The state of a robot arm is shown by a glowing ring near the top of its hand grip, visible from all sides. Lamps shine outward from a Ø76 board inside it. Below, the ring rests on the grip's top edge, about Ø101 outside with a 2.5 mm wall and curved to a radius of 254 mm about a level axis below, which runs square to the line from the grip to the forearm and passes 15 mm from the grip's axis, on the forearm's side; above lies a lid whose underside is curved to 260 mm about the same axis. The lid is screwed down from inside onto a foam gasket, 3 mm thick and squeezed to 2 mm, and centred by four tabs that reach about 45.3 mm from the grip's axis. Hands knock against it daily. 400 a year.

Light has to pass and knocks have to be survived, which points to tinted polycarbonate, moulded in one piece.

The two curves leave 6 mm between grip and lid. Of these the ring's solid body takes 4 mm and the squeezed gasket 2. The gasket lies in a rebate of Ø98.4, hidden behind a thin lip that carries the glow up to the lid. That lip ends 0.3 mm short of the lid, so the screws squeeze the foam and not the lip.

The bore is Ø91. It clears the lid's tabs by about 0.2 mm, and gives a ledge wider than the grip's wall for the gasket to sit on. The underside is bonded to the grip. Outside, the ring continues the grip's flare, so the lower half of the mould forms the outside and the upper half the bore and rebate, both with draft.

The model, in CadQuery:

```python
"""Light band. z is the grip's axis and y points at the forearm; the origin lies about 150 below the ring's lowest point."""

import cadquery as cq


class CAP:
    top_r = 48
    top = 106


class GRIP:
    waist_r = 43
    waist = 132
    flare_r = 50.3
    flare = 149
    top_r = 51.2
    top = 166
    crest = (15, 164)
    crest_r = 260
    light = 6
    ledge_r = 45.5
    lip_r = 49.2
    lip_gap = 0.3


class GRIP_RIM:  # the gasket between the lid and the light band
    seam = 2


def grip_horn(wall=0):
    """The waisted outside of grip and light band, or the room inside a wall."""
    low = (CAP.top_r - wall, CAP.top + 1)
    return (
        cq.Workplane("XZ")
        .moveTo(*low)
        .spline(
            [(GRIP.waist_r - wall, GRIP.waist), (GRIP.flare_r - wall, GRIP.flare + 4)],
            tangents=[(-0.3, 1), (0.12, 1)],
            includeCurrent=True,
        )
        .lineTo(GRIP.top_r - wall, GRIP.top + 4)
        .lineTo(0, GRIP.top + 4)
        .lineTo(0, CAP.top)
        .lineTo(low[0], CAP.top)
        .close()
        .revolve(360, (0, 0), (0, 1))
    )


def under_crest(lift=0):
    """All that lies under the lid's curved underside, raised by lift."""
    return (
        cq.Workplane("YZ", origin=(-100, GRIP.crest[0], GRIP.crest[1] - GRIP.crest_r))
        .circle(GRIP.crest_r + lift)
        .extrude(200)
    )


def band_room():
    """The light band's bore, and the rebate for the gasket, with draft."""
    def cone(r):
        return cq.Workplane(obj=cq.Solid.makeCone(r - 0.2, r + 0.2, 30, cq.Vector(0, 0, GRIP.top - 24)))

    return cone(GRIP.ledge_r).union(cone(GRIP.lip_r).cut(under_crest(-GRIP_RIM.seam)))


def make_light_band():
    return (
        grip_horn()
        .intersect(under_crest(-GRIP.lip_gap))
        .cut(under_crest(-GRIP.light))
        .cut(band_room())
    )


result = make_light_band()
```
